An optical encoder needs a frame that holds its bearings, read head and board in line, at 4,500 rpm and up to 90 °C; 20,000 a year. Heights count from the plane of a thin spring strap, which is screwed on with M2.5 at (0, ±16.8) mm and must be free elsewhere. Two 21 × 5 mm bearings with a 1 mm spring between them start at z = 3 and are bonded in, and an 18.1 mm retaining ring turns below them. A 40 mm glass disc turns at z = 16.5 to 17.5, on a hub 22 mm wide from z = 15. The read head, 14 mm wide, sits at 210° from radius 14.5 to 24.6 with its base at z = 4.4, two 2 mm dowels at radius 17.5, ±4 mm, and M2 screws from below at 22.2, ±3.5 mm, whose 1.6 mm high heads pass beside the strap. The board rests at z = 21 on three M2 screws at radius 23 (30°, 150°, 270°), and a cap 52 mm inside goes round this part above z = 9.5.

The disc passes the head's mask with only tenths of a millimetre to spare, so bearings and head must be located from the same cut. The cup is die-cast in A380 and then bored, and the head's pad and dowel holes are machined from that bore.

- One straight bore of 21.03 mm takes both bearings, with 0.03 mm for the bonding compound. A lip at z = 3 stops the first one, and its 19 mm opening clears the retaining ring.
- The central boss ends at z = 14, below the hub's flange.
- The head's pad is cast 0.4 mm proud and milled to z = 4.4, which sets the head's height. The rim has a gap there, 14.2 mm wide at the floor, so the head slides in from the side over the disc.
- Three posts carry the board level with the rim at z = 21.
- The underside lies 1.2 mm above the strap and touches it only at two pads, so the strap can flex.

CAD program (build123d, mm):

```python
"""Encoder body."""

import math
from build123d import *

DRAFT = 1
INNER_DRAFT = 2
PITCH = {2: 0.4, 2.5: 0.45, 3: 0.5, 4: 0.7, 5: 0.8}
CLEARANCE = {2: 2.2, 2.5: 2.9, 3: 3.4, 4: 4.5, 5: 5.5}
ENCODER_BEARING = (12, 21, 5)  # 6801
ENCODER_SPRING = (20.6, 1.3, 0.25, 1)
GLUE_LINE = 0.03
BODY_SCREW_R = 16.8
BODY_D, BODY_PAD, BODY_FLOOR, BODY_H, BODY_WALL = 52, 1.2, 4, 21, 2.5
BODY_BOSS_D, BODY_LIP_D, BODY_BEARING_Z = 26.5, 19, 3
BODY_BOSS_H = BODY_BEARING_Z + 2 * ENCODER_BEARING[2] + ENCODER_SPRING[3]
POST_CIRCLE_R, POST_D, POST_ANGLES, POST_TAP = 23, 4.6, (30, 150, 270), 5
HEAD_ANGLE = 210
HEAD_W = 14
HEAD_IN = 14.5
HEAD_SCREW = (22.2, 3.5)
HEAD_Z, HEAD_PAD, HEAD_PAD_STOCK = BODY_FLOOR + 0.4, (15.5, 24.5, 12), 0.4  # a milled pad, as from, to and width, sets the head's height
HEAD_DOWEL = (17.5, 4)
HEAD_DOWEL_D = 2


def polar(radius, angle):
    return radius * math.cos(math.radians(angle)), radius * math.sin(math.radians(angle))


def turned(point, angle):
    """A point of an outline, turned about the axis; it keeps its corner radius."""
    c, s = polar(1, angle)
    return (point[0] * c - point[1] * s, point[0] * s + point[1] * c, *point[2:])


def pattern(points, count):
    return [turned(p, k * 360 / count) for k in range(count) for p in points]


def lean(height, angle):
    return height * math.tan(math.radians(angle))


def outline(points, plane=Plane.XY):
    """A closed outline; a third number rounds that corner."""
    with BuildSketch(plane) as sketch:
        Polygon(*[p[:2] for p in points], align=None)
        for x, y, radius in (p for p in points if len(p) == 3):
            fillet(sketch.vertices().sort_by_distance((x, y, 0))[0], radius)
    return sketch.sketch


def section(points):
    return outline(points, Plane.XZ)


def to_axis(profile):
    """The section between the axis and a profile."""
    return section([(0, profile[0][1]), *profile, (0, profile[-1][1])])


def drilled(d, depth, thread=None):
    """A blind hole down from z = 0 with the drill's point; thread is (size, depth)."""
    top = [(thread[0] / 2, 0), (thread[0] / 2, -thread[1]), (d / 2, -thread[1])] if thread else [(d / 2, 0)]
    with BuildPart() as hole:
        revolve(section([(0, 0), *top, (d / 2, -depth), (0, -depth - lean(d / 2, 20))]), Axis.Z)
    return hole.part


def tap_drill(size):
    return round(size - PITCH[size], 2)


def drill_depth(size, thread_depth):
    return thread_depth + 3 * PITCH[size]


def tapped(size, depth):
    return drilled(tap_drill(size), drill_depth(size, depth), (size, depth))


BODY_SCREWS = pattern([(0, BODY_SCREW_R)], 2)
POSTS = [polar(POST_CIRCLE_R, a) for a in POST_ANGLES]
HEAD_SCREWS = [turned((HEAD_SCREW[0], s * HEAD_SCREW[1]), HEAD_ANGLE) for s in (-1, 1)]
HEAD_DOWELS = [turned((HEAD_DOWEL[0], s * HEAD_DOWEL[1]), HEAD_ANGLE) for s in (-1, 1)]
BODY_SEAT_R = (ENCODER_BEARING[1] + GLUE_LINE) / 2
BODY_BORE = [(BODY_SEAT_R + 0.3, BODY_BOSS_H), (BODY_SEAT_R, BODY_BOSS_H - 0.3), (BODY_SEAT_R, BODY_BEARING_Z),
             (BODY_LIP_D / 2, BODY_BEARING_Z), (BODY_LIP_D / 2, 0)]


def head_pad(z):
    with BuildSketch(Plane.XY.offset(z)) as sketch:
        with PolarLocations((HEAD_PAD[0] + HEAD_PAD[1]) / 2, 1, HEAD_ANGLE):
            RectangleRounded(HEAD_PAD[1] - HEAD_PAD[0], HEAD_PAD[2], 1)
    return sketch.sketch


def encoder_body_casting():
    inner, core = BODY_D / 2 - BODY_WALL, ENCODER_BEARING[1] / 2 - 0.3
    with BuildPart() as part:
        revolve(section([(BODY_LIP_D / 2 - 0.5, BODY_PAD), (BODY_D / 2, BODY_PAD), (BODY_D / 2 - lean(BODY_H - BODY_PAD, DRAFT), BODY_H),
                         (inner, BODY_H), (inner - lean(BODY_H - BODY_FLOOR, 1.5), BODY_FLOOR, 0.8), (BODY_BOSS_D / 2 + 0.4, BODY_FLOOR, 0.8),
                         (BODY_BOSS_D / 2, BODY_BOSS_H), (core, BODY_BOSS_H), (core - 0.4, BODY_BEARING_Z + 0.4), (BODY_LIP_D / 2 - 0.4, BODY_BEARING_Z + 0.4)]), Axis.Z)
        # Posts for the board, and pads for the strap
        with BuildSketch(Plane.XY.offset(BODY_H)):
            with Locations(*POSTS):
                Circle(POST_D / 2)
        extrude(amount=BODY_FLOOR - BODY_H - 1, taper=-INNER_DRAFT)
        with BuildSketch(Plane.XY.offset(BODY_PAD)):
            with Locations(*BODY_SCREWS):
                Circle(3)
        extrude(amount=-BODY_PAD, taper=5)
        # Gap in the rim for the optical head
        gap = HEAD_W / 2 + 0.1
        side = Plane.YZ.rotated((0, 0, HEAD_ANGLE)).offset(HEAD_IN)
        extrude(outline([(-gap, BODY_FLOOR), (gap, BODY_FLOOR), (gap + 0.5, BODY_H), (-gap - 0.5, BODY_H)], side),
                amount=BODY_D / 2, dir=side.z_dir, mode=Mode.SUBTRACT)
        extrude(head_pad(BODY_FLOOR), amount=HEAD_Z + HEAD_PAD_STOCK - BODY_FLOOR, taper=10)
    return part.part


with BuildPart() as part:
    add(encoder_body_casting())
    revolve(to_axis(BODY_BORE), Axis.Z, mode=Mode.SUBTRACT)
    extrude(head_pad(HEAD_Z), amount=HEAD_PAD_STOCK, mode=Mode.SUBTRACT)
    with Locations(*[(x, y, BODY_H) for x, y in POSTS]):
        add(tapped(2, POST_TAP), mode=Mode.SUBTRACT)
    with Locations(*BODY_SCREWS):
        Hole(2.5 / 2)
    with Locations(*HEAD_SCREWS):
        Hole(CLEARANCE[2] / 2)
    with Locations(*HEAD_DOWELS):
        Hole(HEAD_DOWEL_D / 2)

result = part.part
```
